- Job: closes the well in the top of a floor cleaning robot, over the water filler and a tank hatch. Cleaners open it by hand, with wet fingers.
- Datum: middle of the hinge axis; x left, y rear, z up.
- Well: x ±166, from y −7.5 to 145, rear corners R72, measured at the top. The walls lean in by 0.3 mm down to the floor. Its floor is at z −7.5, the roof round it at z 7. The lid must end flush with the roof.
- Support: a ledge 3.7 mm wide round the floor's edge.
- Hinge: two fixed 6 mm pins on the axis, whose inner ends are at x ±161. It opens to about 94 degrees.
- Right end (x below −101, y above 17): a bowl with a lip 6 mm high above the floor.
- Filler plug at (−133, 81), rising to z 1.5.
- Splashes of water and detergent.
- 3,000 a year.

The lid has to be flush, hollow over the filler plug and free to turn in a tight well. I mould it in PC-ABS as a shallow tray: a 3 mm top and a rim a little under 3 mm thick that stands on the ledge. The top's underside is at z 4, which leaves 2.5 mm over the plug.

The front edge is a half round of 7 mm radius about the hinge axis, so it turns in place, about 0.6 mm from the well's front when shut and 0.35 mm as it opens. Bores of 6.3 mm run on the pins. The sides taper for the mould, so the gap grows from 0.3 mm at the floor to 0.9 mm at the top.

Two ribs, 6 mm deep and about 1.5 mm thick, stiffen the top from hinge to rear edge. Over the bowl the rim is cut back to 6.5 mm above the floor and clears the lip by 0.5 mm. A notch 60 mm wide and 20 mm deep in the rear edge is meant for the fingers. A fingertip is 10 to 15 mm thick, so a notch of 8 mm would give wet fingers no hold under the top. At 20 mm, 16 mm stay free between the notch's front and the ledge. Splashes that come through it land on the tank.

The model, in CadQuery:

```python
"""Lid, in the robot's coordinates: the middle of the hinge axis lies at (0, -17, 670)."""

import cadquery as cq

SIDES = (1, -1)
WALL = 3
CORNER_R = 1.5
ROOT_R = 0.7
ROOF = 677
LID_Y = -17
LID_Z = ROOF - 7
LID_R = 7
LID_X = 166
LID_REAR = 128
LID_FLOOR = LID_Z - LID_R - 0.5
BOWL_X = -101
BOWL_Y = 0
BOWL_LIP = 6


def prism(x0, x1, y0, y1, r, start, end, grow, grown, rounded=None):
    """A rounded rectangle between two heights, drafted from one offset to the other."""

    def outline(z, offset):
        return (
            cq.Sketch()
            .push([((x0 + x1) / 2, (y0 + y1) / 2)])
            .rect(x1 - x0 + 2 * offset, y1 - y0 + 2 * offset)
            .reset()
            .vertices(rounded)
            .fillet(r + offset)
            .moved(cq.Location(cq.Vector(0, 0, z)))
        )

    return cq.Workplane("XY").placeSketch(outline(start, grow), outline(end, grown)).loft(ruled=True)


def bowl_relief():
    """Where the lid clears the bowl's lip"""
    return prism(-200, BOWL_X, BOWL_Y, 200, 8, LID_FLOOR - 1, LID_FLOOR + BOWL_LIP + 0.5, 2.4, 1)


# side profile, rounded about the hinge axis
front = LID_Y - LID_R
bottom = LID_Z - LID_R
r = LID_R - 0.01
profile = (
    cq.Workplane("YZ")
    .moveTo(200, ROOF)
    .lineTo(front + r, ROOF)
    .tangentArcPoint((front, ROOF - r), relative=False)
    .lineTo(front, bottom + r)
    .tangentArcPoint((front + r, bottom), relative=False)
    .lineTo(LID_Y + 30, bottom)
    .lineTo(LID_Y + 32, LID_FLOOR)
    .lineTo(200, LID_FLOOR)
    .close()
    .extrude(200, both=True)
)

lid = (
    prism(-LID_X, LID_X, front - 0.5, LID_REAR, 72, LID_FLOOR, ROOF, -0.6, -0.9, ">Y")
    .intersect(profile)
    .cut(prism(-LID_X, LID_X, front + 1, LID_REAR, 72, LID_FLOOR - 1, ROOF - WALL, -3.2, -3.7, ">Y"))
)
lid = lid.faces("|Z").faces(">Z[-2]").edges().fillet(CORNER_R)

# ribs under the roof, with rounded roots
half = [(0.7, ROOF - 9), (0.85, ROOF - WALL), (2, ROOF - WALL), (2, ROOF - 2)]
rib = (
    cq.Workplane("XZ", origin=(0, LID_REAR - 3, 0))
    .polyline(half + [(-x, z) for x, z in half[::-1]])
    .close()
    .extrude(LID_REAR - LID_Y)
    .edges("|Y")
    .filter(lambda e: abs(abs(e.Center().x) - 0.85) < 0.01)
    .fillet(ROOT_R)
)
for x in (-60, 60):
    lid = lid.union(rib.translate((x, 0, 0)))

lid = lid.cut(bowl_relief())
# finger notch, 20 deep: a fingertip is up to 15 thick
lid = lid.cut(prism(-30, 30, LID_REAR - 20, LID_REAR + 20, 5, LID_FLOOR - 1, ROOF + 1, 0, 0.4))

# pivot holes
for s in SIDES:
    lid = lid.cut(
        cq.Workplane("YZ", origin=(s * (LID_X - 6), LID_Y, LID_Z)).circle(6.3 / 2).extrude(s * 8)
    )

result = lid
```
